Five servo drivers, a controller and three motors ride on a robot's carriage and need a cover that keeps off hands and drips but lets warm air go, 300 a year, in shops of up to 40 °C and under stops of 11 m/s². From the deck's top face, with x across and y along the travel, the driver panel reaches z 424 between y -290 and -98 and has M4 threads in its top at x 120, y -270 and -120; the floor's front lip stands at y -351 with a nut at x 209, z 56; the deck's back edge at y 158 has M4 threads at x 120 and 200, z -7.5. A side wall closes the cover at x -30 and leans in at 45° from z 390 to the roof's edge at x 6, a removable door closes it at x 256, and a beam 100 mm high leaves through the corner at x below 76, y 74 to 135.

A single strip of 2 mm DC01, bent four times, makes the front, roof and back in one piece, with no seam over the electronics. The turret press punches it together with its louvres, and the side wall is welded in before powder coating.

The panel sets the shape. The roof is flat at z 426 from y -295 to 102, so the panel's corner at y -290 just fits under it and its top flange can be screwed to the roof. From there the sheet slopes down to eaves at z 336.

Twelve louvres, six in the front and six in the back, let air through without a fan. With all of them in the upright walls they would end at z 258, and the warmest air would stay above them, round the upper drivers and under the roof. So the top row of four sits in the slopes, at z 380, still opening downward. Only the last 40 mm under the roof lie above it. Whether that is enough at 40 °C has to be tested.

The back wall runs down to z -14 at the corner where the beam leaves, too. The beam and its lugs end at y 154.5, inside the wall, and need no opening in it. A cut up to z 114 and x 98 would leave a slot 22 mm wide beside the beam's end, and fingers would reach a running belt about 45 mm behind it. The side wall's own opening still leaves gaps of about 24 mm on both sides of the beam, wide enough for fingers to reach the belts. That wall's designer is asked for a 2 mm plate in two halves, together about 120 mm wide and 130 mm high, screwed over the opening and reaching to within 4 mm of the beam, its lugs and the belts that run beside it. The model lacks this plate, and without it the cover doesn't keep off hands. The door's three nuts are pressed in so that they stand outside and also space the door off the sheet.

With its side wall and door the hood weighs about 9.5 kg, so a quick stop pulls on its screws with about 105 N.

The part in build123d (millimetres):

```python
"""Hood."""

import math
from types import SimpleNamespace as Sizes
from typing import NamedTuple
from build123d import *

X, Y, Z = Vector(1, 0, 0), Vector(0, 1, 0), Vector(0, 0, 1)
CUT = Mode.SUBTRACT
CLEARANCE = {3: 3.4, 4: 4.5, 5: 5.5, 6: 6.6, 8: 9, 12: 13.5}  # ISO 273, medium
COUNTERBORE = {3: 6.5, 4: 8, 5: 10, 6: 11, 12: 20}


class Screws(NamedTuple):
    """A pattern of screws: the spots on which their heads bear, the way they point, and what they pass before their thread."""
    d: int
    length: float
    way: Vector
    spots: list
    grip: float
    kind: str = "ISO4762"


def grid(xs, ys, zs):
    xs, ys, zs = (v if isinstance(v, (list, tuple)) else [v] for v in (xs, ys, zs))
    return [(x, y, z) for x in xs for y in ys for z in zs]


def both(half, middle=0):
    return (middle - half, middle + half)


def row(first, pitch, count):
    return [first + pitch * k for k in range(count)]


CLINCH = Sizes(d=7.9, h=2, hole=5.4, shank=0.9)  # self-clinching nut M4
DECK = Sizes(x=(-82, 212), y=(-200, 158), t=15, block_y=(-140, 90), lead_hole=(6, 40, 10))
HOOD = Sizes(x=(-30, 256), y=(-353, 160), t=2, skirt=26, eave=336, top=426, slope=58, bevel=36, tail=-14)
LOUVRE = Sizes(length=50, w=12, h=5, x=(55, 134), z=row(192, 30, 2), slope_z=380)  # two rows in the walls, the top one in the slopes
DOOR = Sizes(x=(220, 270), crown=33, t=2.5, r=7, play=1.6, draft=3, flat=(170, 110))
PANEL = Sizes(x=94, y=(-290, -98), t=4, flange=38)
HOOD_FRONT_SCREW = Screws(4, 8, Y, grid(209, HOOD.y[0], 56), HOOD.t, "ISO7380")
HOOD_BACK_SCREWS = Screws(4, 10, -Y, grid((120, 200), HOOD.y[1], -DECK.t / 2), HOOD.t, "ISO7380")
HOOD_TOP_SCREWS = Screws(4, 8, -Z, grid(PANEL.x + 26, (-270, -120), HOOD.top), HOOD.t, "ISO7380")
DOOR_SCREW_X = 244
DOOR_GRIP = DOOR.t + DOOR.play + 0.95
DOOR_SCREWS = [Screws(4, 8, way, [spot], DOOR_GRIP, "ISO7380") for way, spot in (
    (Y, (DOOR_SCREW_X, HOOD.y[0] - DOOR_GRIP, 56)), (-Y, (DOOR_SCREW_X, HOOD.y[1] + DOOR_GRIP, 56)), (-Z, (DOOR_SCREW_X, -96, HOOD.top + DOOR_GRIP)))]


def facing(origin, way, across):
    """A frame at origin whose z points that way and whose x lies across."""
    return Location(Plane(origin, x_dir=across, z_dir=way))


def block(x, y, z, mode=Mode.ADD):
    """A box between two x, two y and two z."""
    with Locations(tuple(sum(span) / 2 for span in (x, y, z))):
        Box(*(abs(b - a) for a, b in (x, y, z)), mode=mode)


def outline(plane, corners):
    """A sketch through corners (u, v) or (u, v, radius)."""
    with BuildSketch(plane) as sketch:
        Polygon(*[c[:2] for c in corners], align=None)
        for u, v, *radius in corners:
            if radius and radius[0]:
                fillet(sketch.vertices().sort_by_distance((u, v, 0))[0], radius[0])
    return sketch.sketch


def prism(axis, span, corners, mode=Mode.ADD):
    """An outline in the two other axes (in the order x, y, z), extruded over span."""
    plane, way = {"x": (Plane.YZ, X), "y": (Plane.XZ, Y), "z": (Plane.XY, Z)}[axis]
    extrude(outline(plane.offset(plane.z_dir.dot(way) * min(span)), corners), abs(span[1] - span[0]), dir=way, mode=mode)


def bent(face, t, r=None):
    """The section of a bent sheet: face is one side of it, and the metal lies to its left, or to its right if t is negative. r: the inside radius, or one for each bend."""
    points = [Vector(*p) for p in face]
    ways = [(b - a).normalized() for a, b in zip(points, points[1:])]
    normals = [Z.cross(way) * math.copysign(1, t) for way in ways]
    radii = r if isinstance(r, tuple) else [r or abs(t)] * len(points)
    near, far = [tuple(points[0])[:2]], [tuple(points[0] + normals[0] * abs(t))[:2]]
    for point, n, m, way, radius in zip(points[1:], normals, normals[1:], ways[1:], radii):
        outside = way.dot(n) > 0
        near.append((*tuple(point)[:2], radius + abs(t) * outside))
        far.append((*tuple(point + (n + m) * (abs(t) / (1 + n.dot(m))))[:2], radius + abs(t) * (not outside)))
    return [*near, tuple(points[-1])[:2], tuple(points[-1] + normals[-1] * abs(t))[:2], *far[::-1]]


def rod(spots, way, d, length, start=0.0, mode=Mode.ADD):
    """A cylinder from each spot along way."""
    with Locations(*[Plane(Vector(spot) + way * start, z_dir=way).location for spot in spots]):
        Cylinder(d / 2, length, align=(Align.CENTER, Align.CENTER, Align.MIN), mode=mode)


def drill(spots, way, d, depth, start=0.0):
    rod(spots, way, d, depth, start, CUT)


def clear(screws, sunk=0.0):
    """Clearance holes, with counterbores if the heads are sunk."""
    drill(screws.spots, screws.way, CLEARANCE[screws.d], screws.grip + 1, -0.5)
    if sunk:
        drill(screws.spots, -screws.way, COUNTERBORE[screws.d], sunk + 0.5)


def clinch_holes(screws, sheet):
    """The holes that take the self-clinching nuts of a pattern."""
    drill(screws.spots, screws.way, CLINCH.hole, sheet + 1, screws.grip - 0.5)


def hood_profile(grow=0.0):
    """The hood seen along x, from the front eave over the top to the back eave."""
    rise = HOOD.top - HOOD.eave
    angle = math.atan2(rise, HOOD.slope)
    eave, ridge = HOOD.eave + grow * math.tan((math.pi / 2 - angle) / 2), grow * math.tan(angle / 2)
    return [(HOOD.y[0] - grow, eave), (HOOD.y[0] + HOOD.slope - ridge, HOOD.top + grow), (HOOD.y[1] - HOOD.slope + ridge, HOOD.top + grow), (HOOD.y[1] + grow, eave)]


def make_louvre(drop):
    """The solid under a louvre's top (drop = 0) or its underside; it opens toward -y and stands on z = 0."""
    (left, right), (mouth, root) = both(LOUVRE.length / 2), both(LOUVRE.w / 2)
    with BuildPart() as hump:
        prism("x", (left, right), [(mouth, -HOOD.t), (mouth, LOUVRE.h), (root, 0), (root, -HOOD.t)])
        prism("y", (mouth, root), [(left, -HOOD.t), (left, 0), (left + LOUVRE.h, LOUVRE.h), (right - LOUVRE.h, LOUVRE.h), (right, 0), (right, -HOOD.t)], Mode.INTERSECT)
    return Pos(0, 0, -drop) * hump.part


left, bevel_top = HOOD.x[0], HOOD.x[0] + HOOD.bevel
rise = HOOD.top - HOOD.eave
slope = math.hypot(HOOD.slope, rise)
knee = slope * (rise - HOOD.bevel) / rise
louvres = [facing((x, y, z), way, across) for y, way, across in ((HOOD.y[0], -Y, X), (HOOD.y[1], Y, -X)) for x in LOUVRE.x for z in LOUVRE.z]
inset = (LOUVRE.slope_z - HOOD.eave) * HOOD.slope / rise  # how far the slopes have come in at the top row
louvres += [facing((x, y + way * inset, LOUVRE.slope_z), Vector(0, -way * rise, HOOD.slope).normalized(), X * way) for y, way in zip(HOOD.y, (1, -1)) for x in LOUVRE.x]
with BuildPart() as hood:
    prism("x", HOOD.x, bent([(HOOD.y[0], HOOD.skirt + 2), *hood_profile(), (HOOD.y[1], HOOD.tail)], -HOOD.t))
    for y, way in zip(HOOD.y, (1, -1)):  # the corner that the side wall's bevel closes
        up = Vector(0, way * HOOD.slope, rise).normalized()
        corner = outline(Plane((0, y, HOOD.eave), X, X.cross(up)), [(left, knee), (bevel_top, slope - 6), (bevel_top, slope + 4), (left, slope + 4)])
        extrude(corner, 2 * HOOD.t, both=True, mode=CUT)
    block((left, bevel_top), HOOD.y, (HOOD.top - 4, HOOD.top), CUT)
    block((DECK.x[1], HOOD.x[1]), both(5, HOOD.y[1]), (HOOD.tail, 3), CUT)
    add([frame * make_louvre(0) for frame in louvres])
    add([frame * make_louvre(HOOD.t) for frame in louvres], mode=CUT)
    for screws in (HOOD_FRONT_SCREW, HOOD_BACK_SCREWS, HOOD_TOP_SCREWS):
        clear(screws)
    for screws in DOOR_SCREWS:
        clinch_holes(screws, HOOD.t)  # their nuts stand outside, as the door's spacers

result = hood.part
```
